A shelf divides a chiller: compressor and fan below, coolant tank and electrics above. In mm: x from the middle, y back from the front, z up.

- Top face z = 270; room x = ±138.8, y = 46.2 to 382.5.
- Front rails: back face y = 46.2, M4 screws at x = ±128, z = 281.
- Fan shroud below: M4 threads at (-60, 311), (50, 311). Sealing foam sticks to the underside.
- M4 screws from above: tank, 6 kg filled (-124 and 88, 235 and 340); pump (-104 and -36, 75 and 97); splash wall (-15, 88 and 136); valve (-126, 152).
- Circuit board on M3 pillars: (-16 and 84, 72 and 152).
- Accumulator hanging below: M4 threads (94 and 112, 165).
- Passing through: lagged tube, diameter 23.9 (103, 203); tubes of 6.35 (-126, 172) and 2 (-126, 262); cables (110, 102), (-118, 128), (110, 272).
- Earth studs M4, pressed in: (114, 325), (122, 350), (104, 146), (-125, 88).
- Cable tie mounts, pushed into 4.8 mm holes: x = 128 at y = 105, 182, 235 and 285; (95, 56), (-117, 102), (89, 260), (45, 172). One more tie goes through the front rim at x = -55, z = 281.
- Spills occur; 1,500 a year.

This plate is held by the front rails and the fan shroud, carries about 60 N of tank and coolant, and has to stay flat underneath for shroud and foam.

It is 1.21 mm galvanised steel, laser cut and bent; the zinc resists spills. Three edges are bent up by 20 mm, so no rim hangs below the plate. The two side rims raise its second moment of area from about 40 to 6,400 mm⁴. The front rim gives the rails an upright face to screw to. The back edge stays plain.

At 274 mm wide it clears each side panel by 1.8 mm.

Parts screwed on from above, and the rails, get 5.4 mm holes for pressed-in M4 nuts, because the sheet holds less than two turns of thread. Shroud and accumulator have their own threads and get 4.5 mm holes.

Above its bend the front rim is widened from x = ±134.1 to ±135, for the rails' two nuts. A pressed-in M4 nut needs about 6.9 mm from centre to edge. The narrower rim would leave 6.1 mm, so the edge would bulge and grip the nut less; the wider one gives 7 mm.

The lagged tube passes a 24 mm hole. The 6.35 mm tube has 2 mm of air all round. The thin tube's 8 mm hole and the cables' 18 mm holes take rubber grommets, which cover the cut edges.

The part in OpenSCAD (millimetres):

```openscad
// Shelf.

$fn = 96;

T = 1.21;  // sheet thickness
RELIEF = 2 * T + 0.5;
BASE_BACK = 381;
SHELF_Z = 270;
SHELF_HALF = 137;
SHELF_RIM = 20;
RIM_HALF = 135;  // front rim above its bend, 7 mm past the rails' nuts
RAIL_Y = 45;
TANK_X = [-108, 72];
LEGS_Y = [235, 340];
PUMP_X = -70;
PUMP_FOOT_Y = 86;
LINE = 6.35;
PASS = 7.938;
LINE_X = -126;
SHROUD_Y = 298;
ACCUMULATOR_AT = [103, 203];
CAPILLARY_Y = 262;
LAG = 8;
TEE_Y = 172;
POWER_AT = [34, 112];
POWER_POSTS = [100, 80];
SPLASH_X = -27;
BUSH_HOLE = 18;
CAPILLARY_HOLE = 8;
BUSHES = [
    [110, 102],   // compressor
    [-118, 128],  // pressure
    [110, 272],   // fan
];
EARTH_HOLE = 4;
PRESSED_EARTHS = [
    [114, 325],  // inlet
    [122, 350],  // rear bond
    [104, 146],  // motors
    [-125, 88],  // front bond
];
SADDLE_HOLE = 4.8;
TRUNK_X = 128;
TIE_MOUNTS = [
    for (y = [285, 235, 182, 105]) [TRUNK_X, y],  // mains 1 to 4
    [95, 56],     // mains 5
    [-117, 102],  // left
    [89, 260],    // data 1
    [45, 172],    // data 2
];
// a tie through the shelf's rim leaves the pump room to slide off its barb
BRIDGE_AT = [-55, RAIL_Y + 2 * T, SHELF_Z + 11];
BRIDGE = 8;
TIE_SLOT = [7, 3];

FIX_X = 128;
CLINCH = 5.4;
POST = 4.2;
CLEAR = 4.5;
SHROUD_FIX = [for (x = [-60, 50]) [x, SHROUD_Y + 13]];

y0 = RAIL_Y + T;
rim = SHELF_Z + SHELF_RIM;
under = SHELF_Z - T;
eps = 0.1;

function corners(size, at = [0, 0]) =
    [for (i = [-1, 1], j = [-1, 1]) [at[0] + i * size[0] / 2, at[1] + j * size[1] / 2]];

// Section of a sheet with its left edge, or both edges, folded up.
module folded(width, height, both = false) {
    module core()
        translate([2 * T, 2 * T])
            square([both ? width - 4 * T : width, height]);

    intersection() {
        square([width, height]);
        difference() {
            offset(r = 2 * T) core();
            offset(r = T) core();
        }
    }
}

module holes(points, d, reach = 2.5) {
    for (p = points)
        translate([p[0], p[1], SHELF_Z - reach])
            cylinder(d = d, h = 2 * reach);
}

module tie_slot() {
    hull()
        for (s = [-1, 1])
            translate([s * (TIE_SLOT[0] - TIE_SLOT[1]) / 2, 0])
                circle(d = TIE_SLOT[1]);
}

module sheet() {
    // floor and side rims
    translate([-SHELF_HALF, BASE_BACK, under])
        rotate([90, 0, 0])
            linear_extrude(BASE_BACK - y0 - RELIEF)
                folded(2 * SHELF_HALF, rim - under, both = true);
    // floor and front rim
    translate([RELIEF - SHELF_HALF, y0, under])
        rotate([90, 0, 90])
            linear_extrude(2 * (SHELF_HALF - RELIEF))
                folded(BASE_BACK - y0, rim - under);
    // front rim, wider above its bend
    translate([-RIM_HALF, y0, under])
        rotate([90, 0, 90])
            linear_extrude(2 * RIM_HALF)
                intersection() {
                    folded(BASE_BACK - y0, rim - under);
                    translate([0, RELIEF])
                        square([2 * T, rim - under]);
                }
}

difference() {
    sheet();

    // lines and power supply
    holes([[LINE_X, CAPILLARY_Y]], CAPILLARY_HOLE);
    holes([[LINE_X, TEE_Y]], LINE + 4);
    holes([ACCUMULATOR_AT], round(PASS + 2 * LAG));
    holes(corners(POWER_POSTS, POWER_AT), POST);

    // tie bridge in the front rim
    for (s = [-1, 1])
        translate(BRIDGE_AT + [0, eps, s * BRIDGE / 2])
            rotate([90, 0, 0])
                linear_extrude(T + 2 * eps)
                    tie_slot();

    // shroud
    holes(SHROUD_FIX, CLEAR);
    // pump
    holes(corners([68, 22], [PUMP_X, PUMP_FOOT_Y]), CLINCH);
    // bypass
    holes([[LINE_X, TEE_Y - 20]], CLINCH);
    // splash
    holes([for (y = [-24, 24]) [SPLASH_X + 12, POWER_AT[1] + y]], CLINCH);
    // accumulator
    holes([for (x = [-9, 9]) ACCUMULATOR_AT + [x, -38]], CLEAR);
    // rails
    for (s = [-1, 1])
        translate([s * FIX_X, y0, SHELF_Z + 11])
            rotate([90, 0, 0])
                cylinder(d = CLINCH, h = 2 * (T + 1), center = true);
    // tank
    holes([for (x = [TANK_X[0] - 16, TANK_X[1] + 16], y = LEGS_Y) [x, y]], CLINCH);

    holes(PRESSED_EARTHS, EARTH_HOLE);
    holes(BUSHES, BUSH_HOLE);
    holes(TIE_MOUNTS, SADDLE_HOLE);
}
```
